Cabinets differ in depth. This part links a shelf's fixed front rail to the rear post, is set once and is then clamped.

- Datum: rack centreline, front post's front face, mid-height of the unit.
- Front rail: a channel open outward, web face 222.5 mm out, 37.6 mm high inside and 12.5 mm deep to its lips. Its flanges end 643.5 mm back, its web 659.5 mm back.
- Clamping: two fixed M5 screws at mid-height, 330 and 545 mm back, with flange nuts 11.8 mm across.
- Rear post: rear face anywhere from 670 to 820 mm back; edge 225 mm out; 3 mm thick; M6 x 16 screws from behind into cage nuts, 232.55 mm out and 15.875 mm above and below.
- Load: about 160 N upward from the post at the deepest setting.
- It must not slide out of the front rail when slackened.
- Quantity: 8,000 a year, for left and right sides equally.

Between the front rail's web and the post's edge there are 2.5 mm, so a 1.5 mm web passes with 1 mm to spare. I use S355MC sheet, blanked and pierced in one stroke, press braked and powder coated.

- A plain channel, 36.2 x 11.5 mm, slides in the front rail with 0.7 mm above and below for bend scatter and coats.
- Two slots, 175.5 x 6 mm, give 170 mm of travel, 20 mm more than asked. Their ends stop on the screws, so the rail cannot slide out.
- The flanges are 509 mm long, and 339 mm of them stay inside the front rail at full reach. The play keeps the front rail's flanges from bearing, so the rear screw holds the rail, 284 mm from the post: 156 N x 284 mm over about 770 mm³ gives 58 MPa, far below the sheet's yield strength of 355 MPa.
- The flanges stop 15.5 mm before the ear, as the M6 screws reach 14.5 mm past it.
- The ear's oblong holes are cut short on the inner side, to clear the bend.
- Symmetry about mid-height makes one part for both sides.

CAD program (FreeCAD, mm):

```python
"""Rear rail. Symmetric like the front rail, so one piece serves both sides.

Drawn on the right side, pushed in. x = 0 is the front rail's web face, 222.5 mm out
from the rack centreline; y = 0 lies 2.5 mm behind the front post's front face;
z = 0 is mid-height.
"""

import FreeCAD as App
import Part
from FreeCAD import Vector
from math import pi, sqrt

T = 1.5  # sheet, all pieces
R = 1.5  # inside radius of every bend, as a 9 mm vee gives it
BEND = R + T  # outside radius
K = 0.38  # share of the thickness at which a bend keeps its length
ALLOWANCE = pi / 2 * (R + K * T)  # flat length of a square bend
PANEL_W = 482.6
PANEL_H = 43.6
RACK_HOLES_X = 465.1
RACK_HOLES_Z = 31.75
EAR_HOLE_L = 11
EAR_HOLE_W = 7
EAR_CORNER = 2.5
POST_ROOM = 15.5
NECK_L = T + POST_ROOM  # from an ear's face to the rails' flanges
NECK_H = PANEL_H - 2 * EAR_CORNER  # at an ear's bend
NOTCH_R = 7.5  # round relief between an ear's bend and its rail's flanges
NOTCH_DEEP = 0.5  # past the flanges' bends
DEPTH = 662  # over the ears, rails pushed in
TRAVEL = 170
TRAY_W = 442
TRAY_L = 655
TRAY_H = PANEL_H
SCREW_D = 5
SCREW_HOLE = 6  # takes up the scatter of two bends and the coat
SCREW_PITCH = 215
SCREW_KEY = 5  # the front screws stand so much further forward, and a tray turned end for end misses its holes
SCREW_YS = [TRAY_L / 2 - SCREW_PITCH - SCREW_KEY, TRAY_L / 2, TRAY_L / 2 + SCREW_PITCH]
FRONT_X = TRAY_W / 2  # back of its web
FRONT_FACE = -4  # y of its ear's face
FRONT_H = TRAY_H - 2 * T
END_CORNER = 2  # on the free ends of lips and flanges, which hands meet
PLAY = 0.7  # a side, for the scatter of two bends and two coats
REAR_X = FRONT_X + T
REAR_FACE = FRONT_FACE + DEPTH
REAR_START = 132
REAR_END = REAR_FACE - NECK_L  # of the flanges of both rails
REAR_H = FRONT_H - 2 * (T + PLAY)
REAR_W = 11.5
REAR_HOLE_TRIM = T  # off the inner end of the ear's holes, to clear its bend
SLOT_L = TRAVEL + SCREW_D + 0.5
SLOT_YS = [y - TRAVEL / 2 for y in SCREW_YS[1:]]


def notch_half(rise):
    """Half the width of a neck's relief, so far above its root."""
    return sqrt(rise * (2 * NOTCH_R - rise))


web = REAR_H / 2 - BEND  # half the height of the flat web
notch = REAR_END + notch_half(NOTCH_DEEP + ALLOWANCE)  # y of the reliefs' centres
run_out = notch - notch_half(NOTCH_DEEP)  # where the reliefs leave the web


def slot(length, width, centre, along, through):
    """A round-ended cutter, one sheet deep."""
    side = along.cross(through) * (width / 2)
    end = along * (width / 2)
    a = centre - along * ((length - width) / 2)
    b = centre + along * ((length - width) / 2)
    outline = [
        Part.LineSegment(a + side, b + side),
        Part.Arc(b + side, b + end, b - side),
        Part.LineSegment(b - side, a - side),
        Part.Arc(a - side, a - end, a + side),
    ]
    wire = Part.Wire([c.toShape() for c in outline])
    return Part.Face(wire).extrude(through * T)


def channel():
    """The rail's bent channel, open towards +x."""
    length = run_out - REAR_START
    parts = []
    for s in (1, -1):
        strip = Part.makePlane(T, length, Vector(0, REAR_START, s * web))
        parts.append(strip.revolve(Vector(BEND, 0, s * web), Vector(0, s, 0), 90))

        flange = Part.makeBox(
            REAR_W - BEND,
            REAR_END - REAR_START,
            T,
            Vector(BEND, REAR_START, s * (REAR_H - T) / 2 - T / 2),
        )
        corners = [
            e for e in flange.Edges
            if e.Length < 2 * T and e.CenterOfMass.x > REAR_W - 0.1
        ]
        parts.append(flange.makeFillet(END_CORNER, corners))
    back = Part.makeBox(T, length, 2 * web, Vector(0, REAR_START, -web))
    return back.multiFuse(parts)


def rack_ear():
    """An ear, and the bent neck that joins it to a rail's channel."""
    tip = PANEL_W / 2 - REAR_X
    bend_y = REAR_FACE - BEND

    # neck, with its two round reliefs
    neck = Part.makeBox(T, bend_y - run_out, NECK_H, Vector(0, run_out, -NECK_H / 2))
    notch_z = web - NOTCH_DEEP + NOTCH_R
    for z in (-notch_z, notch_z):
        neck = neck.cut(
            Part.makeCylinder(NOTCH_R, T, Vector(0, notch, z), Vector(1, 0, 0))
        )
    edge = Part.makeLine(Vector(0, bend_y, -NECK_H / 2), Vector(T, bend_y, -NECK_H / 2))
    strip = edge.extrude(Vector(0, 0, NECK_H))
    bend = strip.revolve(Vector(BEND, bend_y, 0), Vector(0, 0, -1), 90)

    # ear
    plate = Part.makeBox(
        tip - BEND, T, PANEL_H, Vector(BEND, REAR_FACE - T, -PANEL_H / 2)
    )
    plate = plate.makeFillet(EAR_CORNER, [e for e in plate.Edges if e.Length < 2 * T])
    hole_x = (RACK_HOLES_X + REAR_HOLE_TRIM) / 2 - REAR_X
    for z in (-RACK_HOLES_Z / 2, RACK_HOLES_Z / 2):
        plate = plate.cut(
            slot(
                EAR_HOLE_L - REAR_HOLE_TRIM,
                EAR_HOLE_W,
                Vector(hole_x, REAR_FACE, z),
                Vector(1, 0, 0),
                Vector(0, -1, 0),
            )
        )
    return neck.multiFuse([bend, plate])


rail = channel().fuse(rack_ear())

# the reliefs run on round the flanges' bends
for s in (1, -1):
    sections = []
    for angle in range(0, 91, 15):
        half = notch_half(NOTCH_DEEP + ALLOWANCE * angle / 90)
        x1, x2 = -T / 2, 3 * T / 2
        section = Part.makePolygon([
            Vector(x1, notch - half, s * web),
            Vector(x2, notch - half, s * web),
            Vector(x2, notch + half, s * web),
            Vector(x1, notch + half, s * web),
            Vector(x1, notch - half, s * web),
        ])
        section.rotate(Vector(BEND, notch, s * web), Vector(0, 1, 0), s * angle)
        sections.append(section)
    rail = rail.cut(Part.makeLoft(sections, True, False))

# slots, whose ends stop the rail on the screws
for y in SLOT_YS:
    rail = rail.cut(
        slot(SLOT_L, SCREW_HOLE, Vector(0, y, 0), Vector(0, 1, 0), Vector(1, 0, 0))
    )

result = rail.removeSplitter()
Part.show(result)
```
